Forty times a year, a robot's cast forearm must be joined to the output of its roll reducer by a piece that lets the forearm come off without opening the reducer. With the output face as zero and the forearm ahead, the output is 62 mm in diameter with eight M4 threads on 46 mm, and the reducer's standing case ends 3 mm behind it; the forearm has an 88 mm bore from −1 to 27 mm and six radial holes for M5 screws at 16 mm. A cable tube of 19 mm is bonded in the centre, and the joint carries 74 N m of torque and, in a fault, 264 N m of bending.

A cup does both jobs: its floor bolts to the reducer, and its rim fills the forearm's bore. The forearm then comes off by six screws from outside.

The floor is 12 mm thick. In a fault the most loaded M4 screw sees 4 × 264 / (8 × 0.046) = 2.9 kN, within the preload of a class 10.9 screw. A 2 mm lip behind the floor centres the cup on the 62 mm output and stays 1 mm clear of the standing case.

The rim fits the 88 mm bore along its whole depth, so the fit takes the bending. It is 11 mm thick, over two diameters of thread for M5. Torque puts only 74 / 0.044 / 6 = 280 N on each screw. The 66 mm hollow saves weight and lets a driver reach the M4 heads.

7075-T6 gives strong threads in a light part that turns with the arm. It is turned from a billet, then drilled and tapped.

The part in FreeCAD (millimetres):

```python
"""Roll flange."""

import math
import FreeCAD as App
import Part
from FreeCAD import Vector

CLEAR = {3: 3.4, 4: 4.5, 5: 5.5, 6: 6.6, 8: 9, 10: 11, 12: 13.5, 16: 17.5}


def polar(r, angle):
    return r * math.cos(math.radians(angle)), r * math.sin(math.radians(angle))


def ring(count, d, start=0.5):
    """Places on a bolt circle; start is in pitches."""
    return [polar(d / 2, (k + start) * 360 / count) for k in range(count)]


ROLL_OUT = 62
ROLL_OUT_SCREWS = ring(8, 46)
SPIGOT = 88
SPIGOT_ANGLES, SPIGOT_SCREW_X = (30, 90, 150, 210, 270, 330), 17
ROLL_FLOOR = 12
ROLL_FLANGE = [(9.53, 0, 0.5), (ROLL_OUT / 2, 0), (ROLL_OUT / 2, -2, 0.3), (SPIGOT / 2 - 0.01, -2, 0.5), (SPIGOT / 2 - 0.01, 27, 1), (33, 27, 0.5), (33, ROLL_FLOOR), (9.53, ROLL_FLOOR, 0.5)]
ROLL_FLANGE_HOLES = [Part.makeCylinder(CLEAR[4] / 2, ROLL_FLOOR, Vector(x, y, 0)) for x, y in ROLL_OUT_SCREWS]
ROLL_FLANGE_THREADS = [Part.makeCylinder(5 / 2, SPIGOT / 2 - 32, Vector(*polar(32, a), SPIGOT_SCREW_X - 1), Vector(*polar(1, a), 0)) for a in SPIGOT_ANGLES]


def chamfered(profile):
    """The corners of a turned profile; (r, z, c) is cut back by c."""
    points = []
    for before, (r, z, *c), after in zip([profile[-1], *profile], profile, [*profile[1:], profile[0]]):
        for other in (before, after) if c else ((r + 1, z),):
            part = sum(c) / math.dist(other[:2], (r, z))
            points.append((r + (other[0] - r) * part, z + (other[1] - z) * part))
    return points


def lathe(profile):
    """A solid of revolution about z."""
    points = [Vector(r, 0, z) for r, z in chamfered(profile)]
    face = Part.Face(Part.makePolygon([*points, points[0]]))
    return face.revolve(Vector(0, 0, 0), Vector(0, 0, 1), 360)


flange = lathe(ROLL_FLANGE)
flange = flange.cut(ROLL_FLANGE_HOLES + ROLL_FLANGE_THREADS)

result = flange
Part.show(result)
```
